- Two of these wall the long sides of a chip conveyor's infeed, one on each side. They catch falling steel chips and lead them in toward the belt.
- Heights are from the casing's underside, widths across its centreline.
- Each stands on a side plate of mild steel, 3 thick, with its top edge 139 high. The plates' outer faces are 593 apart.
- A front wall and an end plate stand between the two parts. Their outer faces are 1,016 apart. The end plate spans the full width only up to 160 high; above that it is a tongue, 386 wide at its foot, that ends at 227.
- The tunnel round it is 640 wide and 265 high. Guide rails on its floor are 60 high and only 620 apart.
- Chips fall over a width of 550, with coolant.
- The conveyor is slid in lengthwise, so nothing may catch on the tunnel's walls.
- 400 a year, from a sheet-metal shop.

The casing has to be narrow at the floor, where the rails are 620 apart, but the infeed can use nearly all of the tunnel's 640. So each side steps outward above the rails.

From the side plate's top edge, 139 high, the sheet flares out at 45 degrees by 21, then stands upright from 160 to 260. Over both sides this makes 593 + 2 x 21 = 635, which leaves 2.5 to each tunnel wall and 5 to its roof. Inside, 629 is open for chips that fall over 550, and the slope turns stray ones inward.

It is 3 mm S235, laser-cut and bent once with an inside radius of 3. It welds along the side plate's edge. The piece is 1,016 long, so the front wall and end plate fit between the pair. It has no holes and both ends are alike, so the same piece turned half round serves the other side.

The model, in CadQuery:

```python
"""Chute side, drawn for the +y side. The origin lies on the outer top edge of the side plate, 139 above the casing's underside and 296.5 from its centreline, midway along the infeed."""

import math

import cadquery as cq

PLATE = 3
SHEET = 2
WIDTH = 597
SIDE_Y = WIDTH / 2 - SHEET  # outer face of a side plate
INFEED_L = 1016
INFEED_W = 635
INFEED_H = 260
KNEE_Z, FLARE = 160, INFEED_W / 2 - SIDE_Y  # top and width of the chute's 45 degree flare
SILL_Z = KNEE_Z - FLARE

corners = [(0, 0), (FLARE, FLARE), (FLARE, INFEED_H - SILL_Z)]
inner = (FLARE - PLATE, FLARE + PLATE * math.tan(math.radians(22.5)))  # inside corner of the bend
other = [
    (-PLATE / math.sqrt(2), PLATE / math.sqrt(2)),
    inner,
    (FLARE - PLATE, INFEED_H - SILL_Z),
]

side = (
    cq.Workplane("YZ")
    .polyline(corners + other[::-1])
    .close()
    .extrude(INFEED_L / 2, both=True)
    .edges(cq.selectors.NearestToPointSelector((0, *inner)))
    .fillet(PLATE)
    .edges(cq.selectors.NearestToPointSelector((0, FLARE, FLARE)))
    .fillet(2 * PLATE)
)

result = side
```
